Please design the face of a robot's head. It closes the front of the head shell and holds the stereo camera; we need 200 a year, painted.

Datum: the camera's axis where it crosses the shell's front edge; x across, z up, y rearward. The shell's edge is 164 mm wide and runs from z = −32 to 31, with a 2 mm raised band on top. The camera has round ends, measures 124 × 29 × 26 mm deep, weighs 112 g, and its front stands at y = −3. It has two M4 threads in its back at x = ±47.5 and a plug at x = −30. Two 2.2 mm tapping screws come up through pads in the shell at x = ±42, y = 7; the pads' tops are at z = −28.9 and the screws reach 6 mm above them. The glass must not touch if the head is laid on its face.

Face, camera cradle and screw lugs can be one piece if it is printed. At 200 a year a mould with this deep pocket wouldn't pay, and PA12 powder needs no supports and takes tapping screws and paint.

The outline follows the shell's edge and stands 6 mm ahead of it. Inside a 3 mm rim the front is dished 2.5 mm. The glass lies just over 3 mm behind the rim, clear of a table.

The pocket gives the camera 0.25 mm a side, within walls of 2.75 mm. Its 4 mm back has two 4.5 mm holes for the M4 screws and a 16 mm hole for the plug. Two lugs reach down to 0.1 mm above the shell's pads, with blind 1.8 mm holes for the tapping screws.

The part in FreeCAD (millimetres):

```python
"""Bezel. The head's face, with a cradle for the camera. The origin is on the head's tilt axis; the brief's datum lies at (0, -79, 96), with the same axes."""

import math

import FreeCAD as App
import Part
from FreeCAD import Vector

CLEAR = {2: 2.4, 2.5: 2.9, 3: 3.4, 4: 4.5, 5: 5.5, 6: 6.6, 8: 9}
WALL = 2.5
HEAD_FRONT, BEZEL_T, BEZEL_LUG, EYE_H = -79, 6, 3.7, 96
HEAD_ROWS = [(HEAD_FRONT, 82, 76, 64, 127), (-48, 80, 68, 60, 127), (10, 68, 56, 72, 125), (62, 56, 48, 92, 122)]  # place; half width above and below; underside; top
CROWN = (0.45, 5, 2)  # the raised band along the head's top: its share of the width, its flanks' run, its height
EYE_CAMERA, EYE_SCREWS = (124, 26, 29), 95
Y = Vector(0, 1, 0)
Z = Vector(0, 0, 1)


def box(x, y, z):
    return Part.makeBox(x[1] - x[0], y[1] - y[0], z[1] - z[0], Vector(x[0], y[0], z[0]))


def hole(point, z, d, depth):
    """A hole's cutter, with its mouth at point. z points out of the material."""
    return Part.makeCylinder(d / 2, depth, point - z * depth, z)


def slot(width, height, y0, y1):
    """A slot around the camera's axis, from y0 back to y1."""
    r = height / 2
    x = width / 2 - r
    low, high = EYE_H - r, EYE_H + r
    wire = Part.Wire([
        Part.LineSegment(Vector(-x, y0, low), Vector(x, y0, low)).toShape(),
        Part.Arc(Vector(x, y0, low), Vector(x + r, y0, EYE_H), Vector(x, y0, high)).toShape(),
        Part.LineSegment(Vector(x, y0, high), Vector(-x, y0, high)).toShape(),
        Part.Arc(Vector(-x, y0, high), Vector(-x - r, y0, EYE_H), Vector(-x, y0, low)).toShape(),
    ])
    return Part.Face(wire).extrude(Y * (y1 - y0))


def rounded(points, r):
    """A closed wire through the points, with its corners rounded to r."""
    arcs = []
    for i, p in enumerate(points):
        a = (points[i - 1] - p).normalize()
        b = (points[(i + 1) % len(points)] - p).normalize()
        angle = a.getAngle(b) / 2
        run = r / math.tan(angle)
        middle = (a + b).normalize() * (r / math.sin(angle) - r)
        arcs.append((p + a * run, p + middle, p + b * run))
    edges = []
    for i, arc in enumerate(arcs):
        edges.append(Part.Arc(*arc).toShape())
        edges.append(Part.LineSegment(arc[2], arcs[(i + 1) % len(arcs)][0]).toShape())
    return Part.Wire(edges)


def head_section(y, top, low, z0, z1, wall=0):
    knee = z0 + 0.4 * (z1 - z0)
    share, run, rise = CROWN
    half = [(low - 14 - 0.5 * wall, z0 + wall), (top - 2 - wall, knee), (top - wall, z1 - 9 - 0.4 * wall), (top - 16 - 0.3 * wall, z1 - wall),
            (share * top - 0.2 * wall, z1 - wall), (share * top - run - 0.2 * wall, z1 + rise - wall)]
    outline = half + [(-x, z) for x, z in half[::-1]]
    return rounded([Vector(x, y, z) for x, z in outline], max(6 - wall, 3))


BEZEL_SCREWS = [Vector(s * 42, HEAD_FRONT + 7, HEAD_ROWS[0][3] - 0.5) for s in (-1, 1)]

front = HEAD_FRONT - BEZEL_T
eye_back = front + 3 + EYE_CAMERA[1] + 4

rim = Part.Face(head_section(*HEAD_ROWS[0])).extrude(Y * -3)
slope = Part.makeLoft([head_section(HEAD_FRONT - 3, *HEAD_ROWS[0][1:]), head_section(front, *HEAD_ROWS[0][1:], 3)], True, True)
cradle = slot(EYE_CAMERA[0] + 6, EYE_CAMERA[2] + 6, HEAD_FRONT, HEAD_FRONT + EYE_CAMERA[1] + 1)
lugs = [box((p.x - 5, p.x + 5), (HEAD_FRONT, p.y + 5), (p.z + BEZEL_LUG, EYE_H)) for p in BEZEL_SCREWS]
bezel = rim.multiFuse([slope, cradle] + lugs).removeSplitter()

bezel = bezel.cut(slot(EYE_CAMERA[0] + 0.5, EYE_CAMERA[2] + 0.5, front, front + EYE_CAMERA[1] + 3))
bezel = bezel.cut(Part.makeLoft([head_section(front, *HEAD_ROWS[0][1:], 6), head_section(front + 2.5, *HEAD_ROWS[0][1:], 7.5)], True, True))
for s in (-1, 1):
    bezel = bezel.cut(hole(Vector(s * EYE_SCREWS / 2, eye_back, EYE_H), Y, CLEAR[4], 4))
bezel = bezel.cut(hole(Vector(-30, eye_back, EYE_H), Y, 16, 4))  # the camera's plug
for p in BEZEL_SCREWS:
    bezel = bezel.cut(hole(p + Z * WALL, -Z, 1.8, 8))

result = bezel.removeSplitter()
Part.show(result)
```
